Ten times a year we mount a thin rod on top of a quadcopter's guard. The rod carries a camera target, and its direction must not change. Design the piece between rod and guard.

The rod is a 4 mm carbon tube. Let its axis be x, with z up. The guard consists of two upright sheets, 1.5 mm thick, that cross below x = 0 at 45° on either side of the rod. Their top edges are at z = -3, and each is 5.5 mm deep there. The rod runs from x = -17 to the target, centred at x = 63.

Cable ties, 2.5 mm wide with heads of about 5 mm, hold the rod: one round the guard's crossing at x = 0, one at x = 33. Circuit parts lie below z = -10.

If the vehicle tips over, it may rest on the target with 5.2 N.

The rod must keep its direction, so the piece has to grip both sheets and support the rod well out toward the target. Slots at 45° under a round trough suit powder printing, and PA12 is tough enough for a tip-over.

A 26 mm disc, 1.2 mm thick, rests on the sheets' edges. Four forks reach 4 mm down over them. Their slots are 1.7 mm wide, which leaves room for glue. An opening in the disc lets the first tie pass down round the crossing.

A bar 6 mm wide carries the rod in a half-round trough out to x = 37. That cuts the rod's free length to the target from about 50 to 26 mm. With 5.2 N on the target, the bar's end takes 5.2 × 63 / 37 = 9 N, 24 mm beyond the disc. Counting only the 3.5 mm of nylon under the rod, the stress at the disc's edge is about 17 MPa. The bar's bottom is at z = -5.5, clear of the circuit parts.

CAD program (build123d, mm):

```python
"""Rod saddle. Bonded over the crossing of the guards, with a fork on each of their four branches; the rod's axis is x."""

from build123d import *

GLUE_PLAY = 0.2
LEAD_IN = 0.3
FRAME_T = 1.5
CROWN = 36
CROWN_DEPTH = 5.5
TIE_HEAD = (4.7, 5, 3.6)
TOP_ROD_D = 4
TOP_ROD_H = 39
TOP_ROD_TURN = -45
SADDLE_FROM = -9
SADDLE_TO = 37
SADDLE_W = 6
SADDLE_LOW = 33.5
SADDLE_D, SADDLE_T, SADDLE_FORK = 26, 1.2, (6, 4)
HIGH = (Align.CENTER, Align.CENTER, Align.MAX)

slot = FRAME_T + GLUE_PLAY
with BuildPart() as saddle:
    with BuildSketch():
        with Locations(((SADDLE_FROM + SADDLE_TO) / 2, 0)):
            Rectangle(SADDLE_TO - SADDLE_FROM, SADDLE_W)
    extrude(amount=SADDLE_LOW - TOP_ROD_H)
    chamfer(saddle.edges().group_by(Axis.Z)[0].filter_by(Axis.Y), 1.5)
    with BuildSketch(Plane.XY.offset(CROWN - TOP_ROD_H)):
        Circle(SADDLE_D / 2)
        RectangleRounded(TIE_HEAD[0] + 1, SADDLE_W + 2 * TIE_HEAD[1], 1, mode=Mode.SUBTRACT)  # lets the tie through
    extrude(amount=SADDLE_T)
    with Locations((0, 0, CROWN - TOP_ROD_H)):
        with PolarLocations((SADDLE_D - SADDLE_FORK[0] - 1) / 2, 4, TOP_ROD_TURN):
            Box(SADDLE_FORK[0], slot + 2 * SADDLE_T, SADDLE_FORK[1], align=HIGH)
        for turn in (TOP_ROD_TURN, -TOP_ROD_TURN):
            Box(SADDLE_D, slot, CROWN_DEPTH, rotation=(0, 0, turn), align=HIGH, mode=Mode.SUBTRACT)
    chamfer(saddle.edges().group_by(Axis.Z)[0], LEAD_IN)
    Cylinder(TOP_ROD_D / 2, 4 * SADDLE_TO, rotation=(0, 90, 0), mode=Mode.SUBTRACT)

result = saddle.part
```
